- Body of a free-running wheel on a pool cleaner, 60,000 a year.
- Datum: the wheel's inner face, distances outward along the axis.
- A soft tyre, 102 mm across and 30 mm wide, will be moulded round it.
- A plastic bush, 11.85 mm across, enters from the inner side. Its flange, 15.9 mm across and 1.5 mm thick, starts at 7.3 mm, and its snap barbs spread from 21.4 mm.
- A domed cap, 40.6 mm across, rests at 21.2 mm. It has a bead 0.5 mm high at 23.2 to 23.9 mm, and must snap in and come out again.
- A fixed boss, 14 mm across, reaches in to 7 mm.
- Load 27 N; sun, chlorine, sand.

The load is small, so the shape follows from even walls and easy moulding. I take ASA for the sun, with walls of about 2.2 mm.

The rim is 92.8 mm across at the inner face and widens by 1 degree. At the outer edge a lip of 94.6 mm gives the tyre a stop. A web with a conical dish joins the rim to a tube, 12 mm in bore, between 8.8 and 21.2 mm, which the bush's flange and barbs grip from both ends. Six ribs behind the web stiffen it, and six ribbed pockets stiffen the front without thick sections.

The cap drops into a ring and is held by three small catches, 0.1 mm over its bead. Each catch stands over a window through which the mould's core reaches, so that the undercuts need no slides. The ring's wall stands 21 mm from the axis, and with windows that end at 20.8 mm the core would miss the last 0.2 mm under each catch. So the windows reach out to 21.2 mm and run up to the catches.

The catches overlap the bead by 0.45 mm, and square ones would keep the cap in for good. Their undersides slope at about 45 degrees, from 23.8 mm at the ring's wall to 24.5 mm at the catch's edge, so that a pull presses the bead inward and frees the cap. Six teeth round the ring are cored from behind against sink marks.

The model, in CadQuery:

```python
"""Wheel hub."""

import math
import cadquery as cq

DRAFT, RIB_DRAFT = 1.0, 0.6
WHEEL_W = 30
RIM_R, RIM_SEAT_R, RIM_LIP, HUB_WALL, POCKETS, POCKET_R, CHANNEL_W, RIB_T = 47.3, 46.4, 1.7, 2.2, 6, 27, 9, 1.7
WEB_Z = 17
DISH = (23, 33)
TOOTH_R, TOOTH_W, TOOTH_FALL = 27.5, (8.5, 6), 1.5  # the collar round the cap points a tooth into each channel
CAP_R = 20.3
CAP_Z = 21.2
CAP_EDGE = 29.6
CAP_BEAD = 0.5
BUSH_D = 12
BUSH_Z = 7.3
BUSH_FLANGE = 1.5


def tan(angle):
    return math.tan(math.radians(angle))


def cos(angle):
    return math.cos(math.radians(angle))


def rib(x, length, width, tip, root, draft=RIB_DRAFT):
    """An upright rib or slot, length (x) by width (y) at the height tip, which widens toward root."""
    grow = 2 * abs(root - tip) * tan(draft)
    return (
        cq.Workplane("XY")
        .workplane(offset=tip)
        .rect(length, width)
        .workplane(offset=root - tip)
        .rect(length + grow, width + grow)
        .loft(ruled=True)
        .translate((x, 0, 0))
    )


def turned(profile):
    """An outline of (radius, z), revolved about z."""
    return cq.Workplane("XZ").polyline(profile).close().revolve(360, (0, 0, 0), (0, 1, 0))


def around(part, count, start=0, span=360):
    """Copies of a part, spread about z."""
    copies = [part.rotate((0, 0, 0), (0, 0, 1), start + i * span / count) for i in range(count)]
    joined = copies[0]
    for copy in copies[1:]:
        joined = joined.union(copy)
    return joined


def rim_radius(z):
    return RIM_SEAT_R + z * tan(DRAFT)


def pocket_outline(z, grow):
    """The outline of one pocket at height z, larger by grow."""
    def corner(x):
        return x * tan(180 / POCKETS) - (CHANNEL_W / 2 + RIB_T - grow) / cos(180 / POCKETS)

    near = POCKET_R + RIB_T - grow
    points = [(near, -corner(near)), (60, -corner(60)), (60, corner(60)), (near, corner(near))]
    return cq.Workplane("XY").workplane(offset=z).polyline(points).close()


lip, ring, tube = WHEEL_W - RIM_LIP, CAP_R + CAP_BEAD + 0.2, BUSH_D / 2

# the rib round one pocket
pocket_h = WHEEL_W - WEB_Z + 1
pocket = (
    pocket_outline(WEB_Z - 1, RIB_T)
    .extrude(pocket_h, taper=RIB_DRAFT)
    .cut(pocket_outline(WHEEL_W, 0).extrude(-pocket_h, taper=RIB_DRAFT))
    .intersect(turned([
        (0, WHEEL_W), (0, WEB_Z + 10), (DISH[0], WEB_Z + 9), (DISH[1], WEB_Z - 1),
        (RIM_SEAT_R - 1, WEB_Z - 1), (RIM_SEAT_R - 1, WHEEL_W),
    ]))
)

top, root = CAP_EDGE - 0.4, DISH[0] - 1.2
tooth = (
    cq.Workplane("XY")
    .workplane(offset=WEB_Z)
    .polyline([(root, -TOOTH_W[0] / 2), (TOOTH_R, -TOOTH_W[1] / 2), (TOOTH_R, TOOTH_W[1] / 2), (root, TOOTH_W[0] / 2)])
    .close()
    .extrude(top - WEB_Z, taper=DRAFT)
    .intersect(turned([
        (DISH[0] - 0.5, top), (DISH[0] - 0.5, WEB_Z + 9), (DISH[1], WEB_Z - 1),
        (DISH[1], top - 2 * TOOTH_FALL), (DISH[0] + 1.5, top),
    ]))
)

# ribs behind the web
hub = around(rib(0, 2 * RIM_SEAT_R, 1.3, BUSH_Z + 3, WHEEL_W), POCKETS // 2, 15, 180).intersect(turned([
    (tube + 1, 0), (RIM_SEAT_R - 1, 0), (RIM_SEAT_R - 1, WEB_Z - 1), (DISH[1], WEB_Z - 1),
    (DISH[0], WEB_Z + 9), (ring + 1, WEB_Z + 9), (ring + 1, CAP_Z - 1), (tube + 1, CAP_Z - 1),
]))

inner = RIM_SEAT_R - HUB_WALL
hub = hub.union(turned([
    (rim_radius(0), 0), (rim_radius(lip), lip), (RIM_R, lip), (RIM_R, WHEEL_W),
    (inner + 1, WHEEL_W), (inner + 0.3, WEB_Z), (DISH[1], WEB_Z), (DISH[0], WEB_Z + 10),
    (DISH[0] - 0.2, CAP_EDGE - 0.4), (ring + 0.1, CAP_EDGE - 0.4), (ring, CAP_Z), (tube, CAP_Z),
    (tube, BUSH_Z + BUSH_FLANGE + 0.6), (tube + 0.6, BUSH_Z + BUSH_FLANGE),
    (tube + HUB_WALL, BUSH_Z + BUSH_FLANGE), (tube + HUB_WALL + 0.2, CAP_Z - HUB_WALL), (DISH[0], CAP_Z - HUB_WALL),
    (DISH[0] + 0.1, WEB_Z + 6.5), (DISH[1] - 1.2, WEB_Z - HUB_WALL), (inner + 0.1, WEB_Z - HUB_WALL), (inner + 0.3, 0),
]))
hub = hub.union(around(pocket, POCKETS, 180 / POCKETS))
hub = hub.union(around(tooth, POCKETS))
core = rib(DISH[0] + 1.5, 2.2, TOOTH_W[1] - 2.5, top - HUB_WALL - 0.2, WEB_Z, DRAFT)
hub = hub.cut(around(core, POCKETS))  # cored from behind

# three catches for the cap, each over a window; they slope underneath to let it out again
catch = turned([
    (CAP_R + 0.05, CAP_Z + 3.3), (ring, CAP_Z + 2.6), (ring + 0.5, CAP_Z + 2.6),
    (ring + 0.5, CAP_Z + 6), (CAP_R + 0.05, CAP_Z + 3.6),
]).intersect(cq.Workplane("XY").box(40, 6, 80, centered=(False, True, True)))
window = rib(ring - 0.8, 2, 6.4, CAP_Z + 2.6, CAP_Z - HUB_WALL, 2)  # out past the ring's wall and up to the catch
hub = hub.cut(around(window, 3, 30)).union(around(catch, 3, 30))

result = hub
```
